This is the bone of a prosthetic finger between knuckle and middle joint, swinging 0 to 90° and stopping straight against the knuckle. From the knuckle axis, X along the finger and Z to its back: a 3 mm dowel passes through a nose 8.8 mm wide over its flanges, with a 2.3 mm radius lobe at (3.15, 4.51); a 2 mm crank pin at (5.66, −5.66) is pulled by two links with 5 mm eyes, each lying 3.1 to 4.3 mm off the mid-plane; a 3 mm pin at (35, 0), its 5 mm head seated 6.7 mm off the mid-plane toward +Y and an M2 countersunk screw in its other end with the head's top at 7.4 mm, carries a tongue 8.8 mm wide that sweeps a 7.35 mm radius; and a link 2 mm thick runs from the lobe's centre to a point 2.92 mm beyond and 3.74 mm below the middle axis. The crank pin takes 1.32 kN, neighbouring fingers are 22 mm away, use is indoors, and 600 are needed a year.

Half the crank load, 660 N, lands on the middle of a 2 mm pin. Over 6 mm of length that is 55 MPa of bearing, too much for a plastic finger, so this piece is milled from 7075-T6.

- **Root fork:** 9 mm wide between cheeks of about 4 mm. Its floor at X = 5.45 mm meets the lobe when the finger is straight, which makes the stop.
- **Lug:** between two 1.5 mm slots for the drive links. It supports the pin's middle, so the pin works in four shear planes.
- **Link's way:** the thin link crosses from back to palm. Two 4 mm wide slots, milled from either end, meet near X = 18 mm and leave about 1.1 mm of skin at the thinnest.
- **Far clevis:** 9 mm wide and 8.2 mm deep, which clears the tongue's sweep by 0.85 mm.

The outside tapers from 17 to 15 mm in width.

CAD program (build123d, mm):

```python
"""First finger segment."""

import math
from bisect import bisect
from itertools import accumulate
from build123d import *

FIRST_LENGTH = 35
ANCHOR_R, ANCHOR_ANGLE = 5.5, 55  # the coupling link's pin in the knuckle
CRANK_R, CRANK_ANGLE = 8, -45  # the drive links' pin
PIVOT_D, DOWEL_D = 3, 2
DOWEL_TIGHT = 0.01  # of the reamed hole into which an m6 dowel is pressed
GAP = 0.2
DRIVE_SLOT_W, DRIVE_SLOT_END, DRIVE_SLOT_TOP = 1.5, 9, -2.7
LOBE_R = 2.3
FORK_W, FORK_FLOOR, CHEEK_R, ROOT_BOTTOM, NOSE_POCKET, CUTTER_R = 9, 2.8, 4.3, -9, 3.6, 1.5
CLEVIS_R = 6
CLEVIS_DEPTH = 8.2
TUNNEL_W, TUNNELS = 4, [((0, 18.5), (-2.6, 6.8)), ((18, 30), (-5.3, 3.2))]  # x and z of the coupling link's way, milled from both ends
PIN_HEAD_D = 5
PIN_SEAT = 6.7
PIN_SCREW_Y = -7.4
SINK_D = 4.5
FIRST_ROWS = [(-5, -8.3, 8.3, -9.4, 8.3, (3, 4.5), 0.5), (6, -8.5, 8.5, -9.3, 8.5, (3, 4.5), 0.5), (14, -8.2, 8.2, -8.5, 8.2, (3, 4), 0.5),
              (25, -7.7, 7.7, -6.7, 7.5, (3, 4), 0.5), (42, -7.5, 7.5, -6.3, 6.5, (3.4, 4), 0.5)]
ABOVE, BELOW, CORNER = (Align.CENTER, Align.CENTER, Align.MIN), (Align.CENTER, Align.CENTER, Align.MAX), (Align.MIN,) * 3
FAR = 120  # beyond any piece


def polar(r, angle, about=(0, 0)):
    return about[0] + r * math.cos(math.radians(angle)), about[1] + r * math.sin(math.radians(angle))


ALONG_Y = Rot(-90, 0, 0)
AGAINST_X = Rot(0, -90, 0)
AGAINST_Y = Rot(90, 0, 0)
ANCHOR = polar(ANCHOR_R, ANCHOR_ANGLE)
CRANK = polar(CRANK_R, CRANK_ANGLE)
ROOT_X = ANCHOR[0] + LOBE_R  # the floor of a first segment's fork meets the knuckle's lobe when the finger is straight


def section(x, y0, y1, z0, z1, above, below, mid, relief=None):
    """Two superellipse arches; relief raises the upper one."""
    edges = []
    for high, power, lift in ((z1 - mid, above, relief), (z0 - mid, below, None)):
        count, turns = 72 if lift else 16, [k * math.pi / 400 for k in range(401)]
        fine = [Vector(x, (y0 + y1) / 2 + (y1 - y0) / 2 * math.copysign(abs(math.cos(t)) ** (2 / power), math.cos(t)), mid + high * round(math.sin(t), 12) ** (2 / power)) for t in turns]
        run = [0, *accumulate((b - a).length for a, b in zip(fine, fine[1:]))]
        spots = [(bisect(run, s := run[-1] * k / count) - 1, s) for k in range(1, count)]
        points = [fine[i] + (fine[i + 1] - fine[i]) * ((s - run[i]) / (run[i + 1] - run[i])) for i, s in spots]
        ends = [Vector(0, 0, math.copysign(run[-1] / count, high) * sign) for sign in (1, -1)]
        edges.append(Edge.make_spline([fine[0], *(map(lift, points) if lift else points), fine[-1]], ends, parameters=list(range(count + 1)), scale=False))
    return Wire(edges)


def spread(rows):
    return [(*r[:5], *(r[5] if isinstance(r[5], tuple) else (r[5], r[5])), r[6]) for r in rows]


def even(rows, count):
    """Rows at even steps, on curves that pass through the given ones and never overshoot them."""
    steps = [math.hypot(b[0] - a[0], max(abs(v - u) for u, v in zip(a[1:5], b[1:5]))) for a, b in zip(rows, rows[1:])]
    rates = [[(v - u) / h for u, v in zip(a, b)] for a, b, h in zip(rows, rows[1:], steps)]
    slopes = [rates[0], *([2 * p * q / (p + q) if p * q > 0 else 0 for p, q in zip(a, b)] for a, b in zip(rates, rates[1:])), rates[-1]]
    out = []
    for i in range(count):
        s, k = i * sum(steps) / (count - 1), 0
        while k < len(steps) - 1 and s > steps[k]:
            s, k = s - steps[k], k + 1
        t, h = s / steps[k], steps[k]
        out.append([(1 + 2 * t) * (1 - t) ** 2 * a + t * (1 - t) ** 2 * h * p + t * t * (3 - 2 * t) * b + t * t * (t - 1) * h * q for a, b, p, q in zip(rows[k], rows[k + 1], slopes[k], slopes[k + 1])])
    return out


def domed(row, depth, droop):
    """Rows that close an end over depth, from its pole inward; the pole lies lower by droop."""
    x, y0, y1, z0, z1, above, below, mid = row
    y, rows = (y0 + y1) / 2, []
    for f in (0.12, 0.2, 0.3, 0.4, 0.5, 0.6, 0.7, 0.8, 0.87, 0.93, 0.97, 0.99, 1):
        out = math.sqrt(1 - f * f)
        z = mid - droop * out
        rows.append((x + depth * (1 - out), y + (y0 - y) * f, y + (y1 - y) * f, z + (z0 - mid) * f, z + (z1 - mid) * f, above, below, z))
    return rows


def laid(rows, wall, start, end, droop=0):
    """Rows moved in by a wall, with their ends closed."""
    rows = spread(rows)
    near = [(rows[max(k - 1, 0)], rows[min(k + 1, len(rows) - 1)]) for k in range(len(rows))]
    rows = [(r[0], *(r[i] + wall * math.hypot(1, (b[i] - a[i]) / (b[0] - a[0])) * (1 if i % 2 else -1) for i in range(1, 5)), *r[5:]) for r, (a, b) in zip(rows, near)]
    for sign, depth in ((1, start), (-1, end)):
        first, *rest = rows[::sign]
        first = (first[0] + sign * (wall if depth else -wall / 4), *first[1:])
        rows = ((domed(first, sign * (depth - wall), droop) if depth else [first]) + rest)[::sign]
    return rows


def skin(rows, wall=0, start=0, end=0, count=24, relief=None, droop=0):
    """A smooth solid along X; start and end are the depths of domed ends. With a wall, the room inside it."""
    return Solid.make_loft([section(*r, relief) for r in even(laid(rows, wall, start, end, droop), count)])


def slab(xs, ys, zs, mode=Mode.ADD):
    with Locations((xs[0], ys[0], zs[0])):
        Box(xs[1] - xs[0], ys[1] - ys[0], zs[1] - zs[0], align=CORNER, mode=mode)


def centred(width):
    return -width / 2, width / 2


def bore(place, d, depth, pointed=False):
    """A hole down from the place, flat or with a drill's point."""
    with Locations(place):
        Cylinder(d / 2, depth, align=BELOW, mode=Mode.SUBTRACT)
    if pointed:
        with Locations(place * Pos(0, 0, -depth)):
            Cone(0, d / 2, d / 2 / math.tan(math.radians(59)), align=BELOW, mode=Mode.SUBTRACT)


def cross_hole(at, d):
    bore(Pos(at[0], FAR / 2, at[1]) * ALONG_Y, d, FAR)


def pivot_seat(x):
    """Hole, head seat and countersink of a pivot pin and its screw."""
    cross_hole((x, 0), PIVOT_D)
    bore(Pos(x, PIN_SEAT, 0) * AGAINST_Y, PIN_HEAD_D + GAP, 5)
    bore(Pos(x, PIN_SCREW_Y, 0) * ALONG_Y, SINK_D, 5)
    with Locations(Pos(x, PIN_SCREW_Y, 0) * ALONG_Y):
        Cone(SINK_D / 2, 1, SINK_D / 2 - 1, align=ABOVE, mode=Mode.SUBTRACT)  # ISO 10642 M2


def outline(*points, mode=Mode.ADD):
    """A polygon, whichever way round its corners are listed."""
    area = sum(a[0] * b[1] - a[1] * b[0] for a, b in zip(points, points[1:] + points[:1]))
    return Polygon(*(points if area > 0 else points[::-1]), align=None, mode=mode)


def belt(a, ra, b, rb):
    """Two circles and what their outer tangents enclose."""
    turn, lean = math.degrees(math.atan2(b[1] - a[1], b[0] - a[0])), math.degrees(math.acos((ra - rb) / math.dist(a, b)))
    near, far = [polar(ra, turn + t, a) for t in (lean, 180, -lean)], [polar(rb, turn + t, b) for t in (-lean, 0, lean)]
    add(Face(Wire([Edge.make_three_point_arc(*near), Edge.make_line(near[2], far[0]), Edge.make_three_point_arc(*far), Edge.make_line(far[2], near[0])])))


def pad(place, length, width, corner, height, mode=Mode.ADD):
    with BuildSketch(Plane(place)) as plan:
        RectangleRounded(length, width, corner)
    extrude(plan.sketch, height, mode=mode)


def fork_cheek():
    """Side view of the cheeks that turn on the knuckle and carry the crank pin."""
    belt((0, 0), CHEEK_R, CRANK, CRANK[1] - ROOT_BOTTOM)


def open_slot(end, width, top, *ys):
    """Round-ended slots that are open toward -X and -Z."""
    with BuildSketch(Plane.XY.offset(top)) as plan:
        with Locations(*[(end - FAR / 2, y) for y in ys]):
            SlotOverall(FAR, width)
    extrude(plan.sketch, -FAR, mode=Mode.SUBTRACT)


def knuckle_fork(pocket_top):
    """The fork round a knuckle's nose. A lug between the drive links backs them and carries the middle of the crank pin."""
    slab((-FAR, FORK_FLOOR), centred(FORK_W), centred(FAR), Mode.SUBTRACT)
    pad(Pos(ROOT_X, 0, (pocket_top - NOSE_POCKET) / 2) * AGAINST_X, pocket_top + NOSE_POCKET, FORK_W, CUTTER_R, ROOT_X, Mode.SUBTRACT)
    open_slot(DRIVE_SLOT_END, DRIVE_SLOT_W, DRIVE_SLOT_TOP, *centred(FORK_W - DRIVE_SLOT_W))
    cross_hole((0, 0), PIVOT_D - DOWEL_TIGHT)
    cross_hole(CRANK, DOWEL_D - DOWEL_TIGHT)


def first_skin():
    return skin(FIRST_ROWS, count=14)


with BuildPart() as segment:
    add(first_skin())
    with BuildSketch(Plane.XZ) as side:
        fork_cheek()
        outline((0, 0), (CRANK[0], ROOT_BOTTOM), (FIRST_LENGTH - 9, ROOT_BOTTOM), polar(CLEVIS_R, -80, (FIRST_LENGTH, 0)), polar(CLEVIS_R, 75, (FIRST_LENGTH, 0)),
                (FIRST_LENGTH - 14, 10), (ROOT_X, 10), (ROOT_X, CHEEK_R), (0, CHEEK_R))
        with Locations((FIRST_LENGTH, 0)):
            Circle(CLEVIS_R)
        fillet(side.vertices().sort_by_distance((ROOT_X, CHEEK_R))[0], CUTTER_R)
    extrude(amount=FAR, both=True, mode=Mode.INTERSECT)
    knuckle_fork(FAR)
    slab((FIRST_LENGTH - CLEVIS_DEPTH, FAR), centred(FORK_W), centred(FAR), Mode.SUBTRACT)
    for (start, end), (low, high) in TUNNELS:
        with BuildSketch(Plane.YZ.offset(start)):
            with Locations((0, (low + high) / 2)):
                SlotOverall(high - low, TUNNEL_W, rotation=90)
        extrude(amount=end - start, mode=Mode.SUBTRACT)
    pivot_seat(FIRST_LENGTH)

result = segment.part
```
